Wires pass through the middle of a robot joint, inside a motor shaft that spins at 3,030 rpm. Something must keep the two apart and also carry the joint's slow turning back to an encoder. Distances run inward from the output flange's outer face.
- Output flange: hole 14.97 mm, from 0 to 6 mm. The piece turns with it.
- Motor shaft: bore 19 mm, from 6.5 to 84.7 mm; stay at least 1 mm clear.
- Encoder ring: bore 15 mm, 85.2 to 88.4 mm; its near face needs a stop. Its own M2 set screw holds it on the piece.
- Ball bearing 15 x 21 x 4, 89.6 to 93.6 mm.
- Four leads of 3.5, 3, 2.5 and 1.5 mm go through and twist up to a full turn either way. A rubber bush for a 13 mm bore guards each end.
- 800 a year.

Drawn stainless tube, 16 mm outside and 13 inside, is almost the finished part. I saw it to 93.8 mm and turn and grind only the two ends, which avoids drilling a long bore and needs no coating on the fitted seats.

The middle keeps its 16 mm, so it runs 1.5 mm clear of the motor shaft. The output end is ground to 15 mm over 6 mm, which is 0.03 mm tight in the flange and holds without screws. The other end is 14.99 mm over 8.6 mm and takes both encoder ring and bearing. Its shoulder, 0.5 mm high, sets the ring's position.

The wall is 1.5 mm in the middle and 1 mm at the seats. The leads fill about 23 of the bore's 133 mm², so they have room to twist.

CAD program (OpenSCAD, mm):

```openscad
// Shoulder cable tube. The output flange's outer face is at z = 37.5, and inward is toward -z.

$fn = 96;

K5 = 0.01;  // play of the encoder ring and the bearing on their seat
CARRIER_FLOOR = 3;
PLATE = 4;
BRAKE_T = 9.5;
SEAL_W = 3;
ENCODER_HUB = 3.2;
ENCODER_GAP = 0.6;
READER_LIFT = 8;
BRIDGE_SEAT = 3;
OUTPUT_T = 4;
OUTPUT_SPIGOT = 5;
TUBE_WALL = 1;  // at its two seats
PCB = 1.6;

// Sizes of the shoulder module. The drive's z runs toward its output, from the seat of the gear.
length = 33.5;
stack = 14;
winding = 5;
tube = 15;
tube_body = 16;
chamfer = 0.3;

stack_top = -CARRIER_FLOOR - 1 - winding;
plate_top = stack_top - stack - winding - 2;
plate_back = plate_top - PLATE;
brake_back = plate_back - BRAKE_T;
reader = brake_back - READER_LIFT;
tube_stop = reader + ENCODER_GAP + ENCODER_HUB;  // the tube's shoulder for its encoder ring
bridge_floor = reader - PCB;
tube_end = bridge_floor - BRIDGE_SEAT - 0.2;
flange_low = length - OUTPUT_SPIGOT;
flange_top = length + OUTPUT_T;
flange_floor = flange_low + SEAL_W;

// One seat is pressed into the output flange; the other takes the encoder ring and the bearing.
module tube_profile() {
    front = tube / 2;
    rear = (tube - K5) / 2;
    hole = tube / 2 - TUBE_WALL;
    body = tube_body / 2;

    polygon([
        [hole, flange_top],
        [front - chamfer, flange_top],
        [front, flange_top - chamfer],
        [front, flange_floor],
        [body, flange_floor],
        [body, tube_stop],
        [rear, tube_stop],
        [rear, tube_end + chamfer],
        [rear - chamfer, tube_end],
        [hole, tube_end]
    ]);
}

rotate_extrude() tube_profile();
```
